A 25 mm steel tube with a 17 mm bore, which drives a robot's wrist, gets its torque in the elbow from a 13-tooth pinion: module 1, 20°, shift +0.4, centres 83.5 mm, play 0.1 mm. From the tube's end, plus along the tube, the pinion's teeth lie from −7 to +7 mm, and the tube has a 6 mm cross hole at 19 mm and a lead-in cone over its first 3.5 mm. A ball bearing's inner ring starts at 32 mm, and the tube needs 1.5 mm of float toward it; the 47 mm bore that holds this bearing opens at 28 mm. A 15 mm bar leaves the tube's end and needs a 15 × 25 × 5 lip seal there. Another wheel comes within 31.8 mm of the tube's axis between 14 and 26 mm. Ratio 11.85, peak 47 N m, 325 rpm, in oil; 1,200 a year.

The ratio asks for 154 teeth, and a shift of −0.4 answers the pinion's. The rim is 12 mm wide, from −6 to +6 mm, inside the pinion's teeth.

The torque has to pass into a thin tube, so I rely on grip over length. A 41 mm hub runs to 28.5 mm and its bore is 24.97 mm, 0.03 mm under the tube. About 27 mm of contact holds some 160 N m, over three times the peak. A 6 mm hole across the hub at 19 mm takes a pin from each side to secure it. The hub clears the neighbouring wheel by 11 mm.

Beyond it a 31 mm nose ends at 30.5 mm. It can meet only the bearing's inner ring, and leaves the 1.5 mm of float. At the other end the same bore runs on past the tube and seats the bar's seal.

The wheel is 42CrMo4, turned and hobbed, with only its teeth induction-hardened, which keeps the disc round and the bore fit for grinding.

The model, in build123d:

```python
"""Wheel 5, built along Z: the tube's end lies at z = 140, and the tube runs from there toward +Z."""

import math
from collections import namedtuple
from functools import cache
from build123d import *

FOREARM = 1270
LEAD_IN = 0.6  # chamfer on seats and shaft ends
TIGHT = 0.03
PITCH = {3: 0.5, 4: 0.7, 5: 0.8, 6: 1, 8: 1.25, 10: 1.5, 12: 1.75, 16: 1.5}  # M16: fine thread
Stage = namedtuple("Stage", "module pinion wheel play shift pressure", defaults=[0, 20])  # play: the backlash of the mesh as it is set, half of it off each gear
STAGE_5A = Stage(1, 13, 154, 0.1, 0.4)


def polar(radius, angle, about=(0, 0)):
    return about[0] + radius * math.cos(math.radians(angle)), about[1] + radius * math.sin(math.radians(angle))


WAYS = {"+X": (1, 0, 0), "-X": (-1, 0, 0), "+Y": (0, 1, 0), "-Y": (0, -1, 0), "+Z": (0, 0, 1), "-Z": (0, 0, -1)}
NEXT = {"X": "+Y", "Y": "+Z", "Z": "+X"}


def spot(axis, uv, level):
    return Vector({"X": (level, uv[0], uv[1]), "Y": (uv[0], level, uv[1]), "Z": (uv[0], uv[1], level)}[axis[-1]])


def sign(side):
    return -1 if side[0] == "-" else 1


def seat(side, uv=(0, 0), level=0, turn=0):
    """The place of a round piece whose Z looks to that side."""
    return Plane(spot(side, uv, level), WAYS[NEXT[side[-1]]], WAYS[side]).location * Rot(0, 0, turn)


def rounded_corners(points):
    """For each corner its one point, or the start, middle and end of its arc."""
    out = []
    for before, here, after in zip(points[-1:] + points[:-1], points, points[1:] + points[:1]):
        p, r = Vector(*here[:2]), here[2] if len(here) > 2 else 0
        a, b = (Vector(*before[:2]) - p).normalized(), (Vector(*after[:2]) - p).normalized()
        half = math.radians(a.get_angle(b)) / 2
        arc = [p + a * (r / math.tan(half)), p + (a + b).normalized() * (r / math.sin(half) - r), p + b * (r / math.tan(half))] if r else [p]
        out.append([(q.X, q.Y) for q in arc])
    return out


def outline(points, axis="Z", level=0):
    arcs, edges = [[spot(axis, q, level) for q in arc] for arc in rounded_corners(list(points))], []
    for arc, following in zip(arcs, arcs[1:] + arcs[:1]):
        if len(arc) == 3:
            edges.append(Edge.make_three_point_arc(*arc))
        if (following[0] - arc[-1]).length > 1e-5:
            edges.append(Edge.make_line(arc[-1], following[0]))
    return Wire(edges)


def sketch(points, axis="Z", level=0):
    return Face(outline(points, axis, level))


def slab(points, axis, start, end):
    return Solid.extrude(sketch(points, axis, start), spot(axis, (0, 0), end - start))


def spun(points, axis="Z", uv=(0, 0)):
    """The outline (radius, level) revolved about a line along the axis."""
    return seat("+" + axis[-1], uv) * Solid.revolve(sketch(points, "Y"), 360, Axis.Z)


def steps(start, *runs, bore=False, edge=LEAD_IN):
    """The line (radius, z) of a shaft or bore from its (diameter, end) runs, with a chamfer on each edge that stands out."""
    way, line = -1 if bore else 1, []
    for k, (d, end) in enumerate(runs):
        before, after = (way * (d - runs[j][0]) / 2 if 0 <= j < len(runs) else edge for j in (k - 1, k + 1))
        a, b = (min(max(rise, 0), edge) * bool(d) for rise in (before, after))
        line += [(d / 2 - way * a, start), (d / 2, start + a), (d / 2, end - b), (d / 2 - way * b, end)]
        start = end
    return [p for p, q in zip(line, [None] + line) if q is None or math.dist(p, q) > 1e-6]


Turned = namedtuple("Turned", "outside inside", defaults=[None])


def half_section(piece):
    inside = piece.inside or [(0, piece.outside[0][1]), (0, piece.outside[-1][1])]
    while len(inside) > 2 and inside[0][0] == inside[1][0] == inside[2][0] == 0:
        inside = [inside[0], *inside[2:]]
    return sketch([*piece.outside, *inside[::-1]], "Y")


Drilled = namedtuple("Drilled", "side uv level d depth kind through", defaults=["drill", False])  # drill, tap, ream, flat, bored; paired: reamed to its bottom with its mate screwed on
Bore = namedtuple("Bore", "side uv level d height core mouth", defaults=[0, 0])  # core: open already; mouth: a seat, chamfered that far above its floor
Pocket = namedtuple("Pocket", "side points level height open", defaults=[False])  # open: a face that the cutter may run over


def drill_depth(hole):
    """How deep the drill's full diameter goes."""
    return hole.depth + (1 if hole.through else {"tap": 2.5 * PITCH.get(hole.d, 0), "ream": 1.5, "paired": 1.5}.get(hole.kind, 0))


def drill_size(hole):
    return round((hole.d - {"tap": PITCH.get(hole.d, 0), "ream": 0.2, "bored": 0.5}.get(hole.kind, 0)) * 20) / 20


def cutter(cut):
    """The room that a feature takes away."""
    if isinstance(cut, Pocket):
        return slab(cut.points, cut.side, cut.level, cut.level + sign(cut.side) * cut.height)
    r = cut.d / 2
    if isinstance(cut, Bore):
        line = [(0, 0), (r, 0), *([(r, cut.mouth - LEAD_IN), (r + LEAD_IN + 0.2, cut.mouth + 0.2), (0, cut.mouth + 0.2)] if cut.mouth else [(r, cut.height), (0, cut.height)])]
    elif cut.through or cut.kind in ("flat", "bored"):
        line = [(0, -cut.depth - cut.through), (r, -cut.depth - cut.through), (r, 1), (0, 1)]
    else:
        core, deep = drill_size(cut) / 2, drill_depth(cut)
        line = [(0, -deep - core * math.tan(math.radians(20))), *([(core, -deep), (core, -cut.depth)] if core < r else []), (r, -cut.depth), (r, 1), (0, 1)]
    return seat(cut.side, cut.uv, cut.level) * spun(line)


def machine(cuts):
    """Cuts the features from the part that is being built: faces and bores, then holes."""
    for cut in cuts:
        if not isinstance(cut, Drilled):
            add(cutter(cut), mode=Mode.SUBTRACT)
    for kinds in (("flat",), ("bored",), ("drill",), ("tap", "ream", "paired")):
        if holes := [cutter(c) for c in cuts if isinstance(c, Drilled) and c.kind in kinds]:
            add(holes, mode=Mode.SUBTRACT)


def cross_hole(d, z, across):
    """For the pins that secure a tight hub, one from each side."""
    return Drilled("+X", (0, z), across / 2, d, across, through=True)


Teeth = namedtuple("Teeth", "module count shift thinned start end")


def wheel_teeth(stage, start, end):
    return Teeth(stage.module, stage.wheel, -stage.shift, stage.play / 2, start, end)


def tip(teeth):
    return teeth.module * (teeth.count + 2 + 2 * teeth.shift)


def half_tooth(module, count, shift, thinned, radius, degrees=20):
    """Half of the angle that an involute tooth takes at that radius."""
    pressure, pitch = math.radians(degrees), module * count / 2
    here = math.acos(min(pitch * math.cos(pressure) / radius, 1))
    thick = module * (math.pi / 2 + 2 * shift * math.tan(pressure)) - thinned
    return math.degrees(thick / (2 * pitch) + math.tan(pressure) - pressure - math.tan(here) + here)


def tooth_gaps(teeth):
    """The sketch of all that the hob takes from a blank."""
    top = tip(teeth) / 2 + 0.05
    root = tip(teeth) / 2 - 2.25 * teeth.module
    foot = max(root, teeth.module * teeth.count / 2 * math.cos(math.radians(20)))
    edges, step = [], 360 / teeth.count
    point = lambda r, k, way: Vector(*polar(r, k * step + way * half_tooth(*teeth[:4], r)), teeth.start)
    for k in range(teeth.count):
        for way in (-1, 1):
            edges.append(Edge.make_three_point_arc(*[point(r, k, way) for r in (foot, 0.55 * foot + 0.45 * top, top)]))
            if foot > root:
                edges.append(Edge.make_line(point(root, k, way), point(foot, k, way)))
        edges += [Edge.make_line(point(top, k, -1), point(top, k, 1)), Edge.make_line(point(root, k, 1), point(root, k + 1, -1))]
    return Face(Wire.make_circle(top + 1, Plane.XY.offset(teeth.start)), [Wire(edges)])


def hob(teeth):
    extrude(tooth_gaps(teeth), teeth.end - teeth.start, dir=(0, 0, 1), mode=Mode.SUBTRACT)


def round_piece(shape, teeth=None, cuts=()):
    with BuildPart() as piece:
        revolve(half_section(shape), Axis.Z)
        if teeth:
            hob(teeth)
        machine(cuts)
    return piece.part


def plain_bore(d, start, end):
    return steps(start, (d, end), bore=True)


WHEEL_4_BEARING = 172
TUBE_D = 25
TUBE_PINS = (159, FOREARM - 270)
TUBE_HUB, TUBE_FLOAT = 41, 1.5  # a bearing at the tube's wrist end locates it; the end in this wheel floats
WHEEL_5_TEETH = wheel_teeth(STAGE_5A, 134, 146)
WHEEL_5_END = WHEEL_4_BEARING - TUBE_FLOAT
WHEEL_5 = (Turned(steps(134, (tip(WHEEL_5_TEETH), 146), (TUBE_HUB, 168.5), (31, WHEEL_5_END)), plain_bore(TUBE_D - TIGHT, 134, WHEEL_5_END)), WHEEL_5_TEETH, [cross_hole(6, TUBE_PINS[0], TUBE_HUB)])


@cache
def make_wheel_5():
    return round_piece(*WHEEL_5)


result = make_wheel_5()
```
